The elbow housing of a robot is open at the rear so that a motor and its belt can be fitted. This part closes that opening to IP54 and comes off for service.

The housing's rear face leans 17° from the vertical, with its top toward the front, and measures 144 x 168 mm with 21 mm corners. From the middle of its lower edge, the opening is 112 mm wide and runs from 12 to 157 mm up. M4 threads, 9 mm deep, lie at ±61 mm, 12 mm up, and at ±64.5 mm, 123 mm up. A flat gasket takes 0.8 mm. Slack cable loops lie close behind the opening and need at least 12 mm of free depth beyond the face. The cover should continue the housing's level top. Build rate: 1,000 a year.

Cable slack rules out a flat lid, so this is a shallow dish. It is 21 mm deep outside with a 4 mm back, which leaves 17 mm for the loops.

The face leans by 17°, and a dish with square sides would make the top stick up at an angle. To run on level with the housing, its upper edge has to drop by 21 × tan 17° = 6.4 mm over the depth. The 2 mm taper does part of that, so the upper corners shift by only 5.0 mm. Both run over 23 mm, as 2 mm are machined off the rim: (5.0 + 2) × 21 / 23 = 6.4 mm. With a shift of 6.4 mm the edge would drop by 7.7 mm, and the cover's top would fall away by 3°.

The shape is tapered and rounded all over, which suits sand casting in A356. It is cast with its visible side down. Only the rim, the four holes and their counterbores are machined, and the rest is painted.

The side walls are about 15 mm thick because the screws stand in them: an 8 mm counterbore at 64.5 mm from the middle still leaves about 4 mm to the hollow. Toward the outside it leaves 2.6 mm at the screw's seat and 1.9 mm just under the rounded edge. A 10 mm counterbore would leave only 0.9 mm there, which a sand casting's scatter can use up, and 8 mm still takes the 7 mm heads. The heads seat 8 mm above the rim, so M4 x 16 screws engage by about 7 mm and stay sunk.

The model, in FreeCAD:

```python
"""Rear cover. The rim lies on z = 0 and the dish stands out toward +z; y runs up the housing's rear face, whose lower edge is at y = 17."""

import math
import FreeCAD as App
import Part
from FreeCAD import Vector

CLEARANCE = {4: 4.5}


def polar(radius, angle, centre):
    return centre[0] + radius * math.cos(math.radians(angle)), centre[1] + radius * math.sin(math.radians(angle))


def grid(us, vs):
    return [(u, v) for u in us for v in vs]


def rectangle(u0, u1, v0, v1, r):
    return [(u0 + r, v0 + r, r), (u1 - r, v0 + r, r), (u1 - r, v1 - r, r), (u0 + r, v1 - r, r)]


def arcs(corners, z):
    """Start, middle and end of the arc at each corner."""
    for i, (u, v, r) in enumerate(corners):
        yield [Vector(*polar(r, 180 + 90 * i + turn, (u, v)), z) for turn in (0, 45, 90)]


def outline(corners, z):
    bends, edges = list(arcs(corners, z)), []
    for bend, following in zip(bends, bends[1:] + bends[:1]):
        edges.append(Part.Arc(*bend).toShape())
        edges.append(Part.LineSegment(bend[2], following[0]).toShape())
    return Part.Wire(edges)


def lofted(*sections):
    """A solid through sections (height, corners)."""
    return Part.makeLoft([outline(corners, z) for z, corners in sections], True, True)


def fillet_top(shape, z, radius):
    return shape.makeFillet(radius, [e for e in shape.Edges if abs(e.CenterOfMass.z - z) < 0.01])


REAR_TILT = 17
REAR_COVER_DEPTH = 21
REAR_COVER_WALL = 4
REAR_OUTLINE = rectangle(-72, 72, 17, 185, 21)
REAR_SCREWS = grid((-64.5, 64.5), (140,)) + grid((-61, 61), (29,))
REAR_SCREW_SEAT = 8


def rear_cover_skin():
    drop = (REAR_COVER_DEPTH + 2) * math.tan(math.radians(REAR_TILT)) - 2  # a level top's fall from z = -2, less the 2 mm taper in the next line
    crown = [(u, v - drop * (v > 100), r - 2) for u, v, r in REAR_OUTLINE]
    skin = lofted((-2, REAR_OUTLINE), (REAR_COVER_DEPTH, crown))
    return fillet_top(skin, REAR_COVER_DEPTH, 5)


def rear_cover_room():
    top = REAR_COVER_DEPTH - REAR_COVER_WALL
    room = lofted((-4, rectangle(-57, 57, 24, 179, 26)), (top, rectangle(-56, 56, 25, 172, 25)))
    return fillet_top(room, top, 3)


cover = rear_cover_skin().cut(rear_cover_room())

# rim
cover = cover.cut(Part.makeBox(150, 174, 2, Vector(-75, 14, -2)))

for x, y in REAR_SCREWS:
    # screw holes
    cover = cover.cut(Part.makeCylinder(CLEARANCE[4] / 2, REAR_SCREW_SEAT, Vector(x, y, 0)))
    # counterbores
    cover = cover.cut(Part.makeCylinder(8 / 2, REAR_COVER_DEPTH - REAR_SCREW_SEAT, Vector(x, y, REAR_SCREW_SEAT)))

result = cover
Part.show(result)
```
